A tracked chassis needs two beams that join its side frames and carry the customer's machine.

1. The side frames' facing plates are 594 mm apart; the tracks' middles are 770 mm apart.
2. Inside each side frame, two 6 mm walls stand 125 mm apart between their middles, centred on the beam. The load should enter the frame there.
3. The machine stands on a level foot 80 mm wide, 206 mm above the ground, which is drilled in the middle where hoses come up. Nothing may hang lower than 60 mm.
4. Worst load: 9.81 kN on the middle of one beam.
5. Two working hoses of 18 mm and a drain hose of 13 mm arrive from behind on each side, 75 mm from the middle. The four working hoses should leave upward in the middle, the drains forward.
6. Mud and washing. Both beams are to be alike; 1,000 a year.

Square tube gives a flat top, two webs and a sheltered way for hoses in one sawn length. I take S355 tube of 130 × 130 × 5 mm. Its webs stand 125 mm apart, straight in front of the walls; its top has 106 mm of flat for the 80 mm foot; and 76 mm stays free below.

Holes of 50 mm go through both sides at 75 mm from the middle, and through top and bottom at the middle. Four 18 mm hoses side by side need 43 mm. The edges are countersunk 0.5 mm from outside, for hoses and paint. The inner edges, over which the working hoses bend, could chafe them through if they stayed sharp: they are broken 0.5 mm too, with a back countersink through the holes, before the beam is welded in.

The middle is the weakest section. The moment there is 9,810 × 770 / 4 = 1.89 × 10⁶ Nmm, which gives about 29 MPa with the holes taken off. The holes are cut in a jig after sawing, and the beam is painted once it is welded in.

The part in build123d (millimetres):

```python
"""Crossbeam. Y runs along it and Z up; the origin is the tube's centre, 141 mm above the ground."""

from build123d import *

GAUGE = 770
FRAME_HALF = 88
EDGE_BREAK = 0.5  # on the holes' outer and inner edges, for hands, hoses and paint
BEAM, BEAM_WALL, BEAM_R = 130, 5, 12
BEAM_L = GAUGE - 2 * FRAME_HALF
BEAM_HOLE, SIDE_HOLE_Y = 50, 75

with BuildPart() as piece:
    with BuildSketch(Plane.XZ):
        RectangleRounded(BEAM, BEAM, BEAM_R)
        RectangleRounded(BEAM - 2 * BEAM_WALL, BEAM - 2 * BEAM_WALL, BEAM_R - BEAM_WALL, mode=Mode.SUBTRACT)
    extrude(amount=BEAM_L / 2, both=True)
    Cylinder(BEAM_HOLE / 2, BEAM, mode=Mode.SUBTRACT)
    with GridLocations(0, 2 * SIDE_HOLE_Y, 1, 2):
        Cylinder(BEAM_HOLE / 2, BEAM, rotation=(0, 90, 0), mode=Mode.SUBTRACT)
    chamfer([e for e in piece.edges().filter_by(GeomType.CIRCLE) if e.radius > BEAM_R], EDGE_BREAK)  # the holes, not the tube's corners

result = piece.part
```
